The fork links a caster's wheel to its swivel head and houses the foot brake. Heights are from the floor. On the swivel axis, 26 balls of 6 mm on a 51 mm circle rest on it at 101.5 mm, and 22 balls of 5 mm on a 36 mm circle press up at 100.5 mm. A fixed cup passes through its middle, about 24 mm across there and 57 mm below. The 80 × 30 mm wheel sits 35 mm behind the axis on an M8 bolt at 40 mm, with a 41 mm spacer sleeve. The brake swings on a 4 mm rivet 37 mm back at 85 mm. From there a line falls 10° rearward; the pedal's 13 mm wide nose needs a fixed ramp at 38° to it, ending in a low point 25.5 mm along and 9 mm above. Beyond 40 mm radius, stay below 100 mm. Load 700 N; 200,000 a year.

Ball tracks, legs, brake housing and cam can all come from one sheet, which saves joints and pieces. I use 2 mm DC01, drawn in three stages, trimmed, pierced, carbonitrided for the tracks and cam, and zinc plated.

The crown is 66 mm across with a 29 mm hole for the cup. Both tracks are pressed 0.5 mm deep, the sheet following on the other side so that it keeps its thickness. Two flat cheeks lead from the crown into a channel 45 mm wide, 41 mm inside, to match the sleeve. The cheeks drop straight, so the punch can withdraw. At the axle each leg bears 350 / (8 × 2) = 22 MPa.

In the last stage a 20 mm wide hood is lanced up from the tail's roof. Its underside is the ramp, and it ends in a bar of 3 mm radius that the nose can slip under. The hood's top is at 97 mm.

The model, in CadQuery:

```python
"""Fork."""

from math import acos, copysign, cos, degrees, radians, sin
import cadquery as cq

HEIGHT = 110
OFFSET = 35
WHEEL_D = 80
AXLE = (OFFSET, WHEEL_D / 2)
UPPER_BALL = 6
UPPER_TRACK = 25.5
LOWER_BALL = 5
LOWER_TRACK = 18
GROOVE_DEPTH, GROOVE_EASE = 0.5, 0.2  # both rows run in grease
BALL_PLAY = 0.04  # the least: each head is gauged before riveting, and shimmed to this play or up to 0.1 more
FORK_T, FORK_W, CROWN_D, CROWN_Z, CROWN_R, BLEND_R = 2, 45, 66, 102, 5, 3
CROWN_HOLE = 29
FACET_AT, FACET_ANGLE, CREASE_R = 31.4, 75, 10  # the cheeks drop straight, with no undercut
NOSE_Z, FRONT_ANGLE, EYE_R, AXLE_HOLE = 92, 48, 11.5, 8.2
THROAT_X, THROAT_R, SKIRT_Z, SKIRT_R = 40, 11, 77, 7
PIVOT, PIVOT_D, HOLE_PLAY = (37, 85), 4, 0.2
TAIL_ANGLE, TAIL_GAP, TAIL_L, TAIL_R = 10, 9, 47, 7.5  # measured from the pivot, along and across the tail
WINDOW_FROM, WINDOW_TO, WINDOW_W, WINDOW_R = 8.5, 43.5, 20, 1
BAR_AT, BAR_R, BAR_LIP = 25.5, 1, 25
HOOD_RUN = [0.3, (BAR_R, -63), 2.3, (5.5, 38), 8.2]  # straights, and bends as (inside radius, angle)
UPPER_Z = CROWN_Z - GROOVE_DEPTH + UPPER_BALL / 2
LOWER_Z = CROWN_Z - FORK_T + GROOVE_DEPTH - LOWER_BALL / 2 - BALL_PLAY
TAIL = cq.Location((PIVOT[0], 0, PIVOT[1]), (0, TAIL_ANGLE, 0))


def polar(length, angle):
    return cq.Vector(length * cos(radians(angle)), length * sin(radians(angle)))


def strip(start, heading, run, width, t):
    """A bent strip, from the run of its middle line: three straights with two bends between."""
    point = start + polar(run[0], heading)
    stations = [(start, heading), (point, heading)]
    for (radius, angle), length in zip(run[1::2], run[2::2]):
        r = copysign(radius + t / 2, angle)
        centre = point + polar(r, heading + 90)
        for turned in (heading + angle / 2, heading + angle):
            stations.append((centre - polar(r, turned + 90), turned))
        heading += angle
        point = stations[-1][0] + polar(length, heading)
        stations.append((point, heading))
    left = [p + polar(t / 2, h + 90) for p, h in stations]
    right = [p - polar(t / 2, h + 90) for p, h in stations]

    profile = cq.Workplane("XZ").moveTo(right[0].x, right[0].y)
    for side in (left, right[::-1]):
        profile = (
            profile.lineTo(side[0].x, side[0].y)
            .lineTo(side[1].x, side[1].y)
            .threePointArc(side[2], side[3])
            .lineTo(side[4].x, side[4].y)
            .threePointArc(side[5], side[6])
            .lineTo(side[7].x, side[7].y)
        )
    return profile.close().extrude(width / 2, both=True)


def crown(inset, base):
    """The round head of the fork with its two flat cheeks, from the height base up."""
    r = CROWN_D / 2 - inset
    half = degrees(acos((FACET_AT - inset) / r))
    front, rear = polar(r, FACET_ANGLE - half), polar(r, FACET_ANGLE + half)
    return (
        cq.Workplane("XY", origin=(0, 0, base))
        .moveTo(front.x, -front.y)
        .threePointArc((r, 0), (front.x, front.y))
        .lineTo(rear.x, rear.y)
        .threePointArc((-r, 0), (rear.x, -rear.y))
        .close()
        .extrude(CROWN_Z - inset - base)
        .edges("|Z")
        .fillet(CREASE_R - inset)
        .faces(">Z")
        .edges()
        .fillet(CROWN_R - inset)
    )


def fork_body(inset):
    """The solid inside the fork's outer face (inset 0) or inner face (inset FORK_T), before trimming."""
    base = AXLE[1] - 2 * EYE_R
    front, rear = (
        cq.Vector(*PIVOT) + polar(u, -TAIL_ANGLE) + polar(TAIL_GAP + FORK_T - inset, 90 - TAIL_ANGLE)
        for u in (-TAIL_L / 2, TAIL_L + 10)
    )
    tail = (
        cq.Workplane("XZ")
        .polyline([(front.x, base), (rear.x, base), (rear.x, rear.y), (front.x, front.y)])
        .close()
        .extrude(FORK_W / 2 - inset, both=True)
        .faces(">Z")
        .edges("not |Y")
        .fillet(TAIL_R - inset)
    )

    def in_joint(edge):
        """Whether an edge is part of the line where the tail meets the crown."""
        c = edge.Center()
        return (
            edge.geomType() != "CIRCLE"
            and 0 < c.x < CROWN_D / 2
            and abs(c.y) < FORK_W / 2 + 1
            and c.z > base + 1
        )

    body = crown(inset, base).union(tail).edges().filter(in_joint).fillet(BLEND_R + inset)
    # the two ball tracks are coined into the crown
    upper = cq.Solid.makeTorus(
        UPPER_TRACK,
        UPPER_BALL / 2 + GROOVE_EASE + inset,
        cq.Vector(0, 0, UPPER_Z + GROOVE_EASE),
        cq.Vector(0, 0, 1),
    )
    lower = cq.Solid.makeTorus(
        LOWER_TRACK,
        LOWER_BALL / 2 + GROOVE_EASE + FORK_T - inset,
        cq.Vector(0, 0, LOWER_Z + BALL_PLAY - GROOVE_EASE),
        cq.Vector(0, 0, 1),
    )
    return body.cut(upper).union(lower)


def fork_outline():
    """The trim line, seen from the side, as a block across the fork."""
    eye = cq.Vector(*AXLE)
    heel, front = eye + polar(EYE_R, 10), eye + polar(EYE_R, 270 - FRONT_ANGLE)
    nose = front + polar((NOSE_Z - front.y) / sin(radians(FRONT_ANGLE)), 180 - FRONT_ANGLE)
    end = cq.Vector(*PIVOT) + polar(TAIL_L, -TAIL_ANGLE)
    skirt = end + polar((SKIRT_Z - end.y) / cos(radians(TAIL_ANGLE)), 90 - TAIL_ANGLE)
    top = end + polar(HEIGHT, 90 - TAIL_ANGLE)
    nearest = cq.selectors.NearestToPointSelector
    return (
        cq.Workplane("XZ")
        .moveTo(front.x, front.y)
        .lineTo(nose.x, nose.y)
        .lineTo(-CROWN_D, NOSE_Z)
        .lineTo(-CROWN_D, top.y)
        .lineTo(top.x, top.y)
        .lineTo(skirt.x, skirt.y)
        .lineTo(THROAT_X, SKIRT_Z)
        .lineTo(heel.x, heel.y)
        .threePointArc(eye + polar(EYE_R, -90), front)
        .close()
        .extrude(CROWN_D, both=True)
        .edges(nearest((nose.x, 0, nose.y)) + nearest((THROAT_X, 0, SKIRT_Z)))
        .fillet(THROAT_R)
        .edges(nearest((skirt.x, 0, skirt.y)))
        .fillet(SKIRT_R)
    )


def cross_hole(at, diameter):
    """A pin across the whole fork, to cut a hole through both cheeks."""
    return cq.Workplane("XZ").moveTo(*at).circle(diameter / 2).extrude(CROWN_D, both=True)


# from the bar's lip forward: the bar, the ramp and the hood's top
lip = (
    cq.Vector(BAR_AT, TAIL_GAP + FORK_T + BAR_R)
    + polar(BAR_R + FORK_T / 2, BAR_LIP - 90)
    + polar(HOOD_RUN[0], BAR_LIP)
)
hood = strip(lip, 180 + BAR_LIP, HOOD_RUN, WINDOW_W, FORK_T).val().moved(TAIL)

window = (
    cq.Workplane("XY")
    .center((WINDOW_FROM + WINDOW_TO) / 2, 0)
    .rect(WINDOW_TO - WINDOW_FROM, WINDOW_W)
    .extrude(TAIL_GAP + 2 * FORK_T)
    .edges("|Z")
    .fillet(WINDOW_R)
    .val()
    .moved(TAIL)
)

result = (
    fork_body(0)
    .cut(fork_body(FORK_T))
    .intersect(fork_outline())
    .cut(cross_hole(AXLE, AXLE_HOLE))
    .cut(cross_hole(PIVOT, PIVOT_D + HOLE_PLAY))
    .cut(cq.Workplane("XY").circle(CROWN_HOLE / 2).extrude(HEIGHT))
    .cut(window)
    .union(hood)
)
```
